Needed: a cover for the top of a greased pivot, 150 a year. Three cables go down through it into the pivot's hollow spindle.

The barrel that it closes is 110 mm outside and 90 mm inside, with four M4 threads, 9 mm deep, on a 100 mm circle at 45 degrees. The cables are held by a flat gland with an M25 x 1.5 thread, 8 mm long, on the pivot's axis. Inside, the spindle turns 150 degrees each way. Its end stands 8 mm below the barrel's top, and a screw head, 32.5 mm from the axis, comes within 4 mm of the top. Neither may be touched. The cables twist and tug at the gland, but no other load arrives. Coolant mist and dust must stay out.

Only cable forces act here and nothing inside needs centring, so a flat disc will do: mild steel S235, 4 mm thick, laser-cut to 114 mm and painted. It covers the barrel's rim, and four 4.5 mm holes take the M4 screws. Bare steel on steel wouldn't keep coolant mist out, with the screws 71 mm apart and nothing to fill the gaps between them. So the rim gets a film of silicone sealant over its whole 10 mm width, right round the screw holes, before the cap is screwed down. I choose a neutral-curing one, which doesn't corrode the steel. Whoever lifts the cap later has to cut the film and lay a new one.

The gland screws straight into an M25 x 1.5 thread in the plate. Four millimetres give 2.7 pitches, enough for a nylon gland that holds only cables. A locknut underneath would sit in the 8 mm above the turning spindle, so I avoid one. The gland's thread ends 4 mm below the plate, and 4 mm above the spindle.

A flat underside leaves the full 4 mm over the screw head that passes below.

CAD program (OpenSCAD, mm):

```openscad
// Elbow cap.

$fn = 96;

eps = 0.01;

wide_gland = 25;
cap_screw_clear = 4.5;  // M4, ISO 273 medium
elbow_housing = 110;
elbow_lower_cup = 90;
elbow_cap_t = 4;

module drill(d, deep) {
    translate([0, 0, -deep - eps])
        cylinder(d = d, h = deep + 2 * eps);
}

module cap_screws() {
    for (angle = [45 : 90 : 315])
        rotate([0, 0, angle])
            translate([(elbow_housing + elbow_lower_cup) / 4, 0, 0])
                children();
}

module cap() {
    difference() {
        cylinder(r = elbow_housing / 2 + 2, h = elbow_cap_t, $fn = 180);  // laid on the barrel's rim in silicone sealant
        translate([0, 0, elbow_cap_t]) {
            cap_screws()
                drill(cap_screw_clear, elbow_cap_t);
            drill(wide_gland, elbow_cap_t);
        }
    }
}

cap();
```
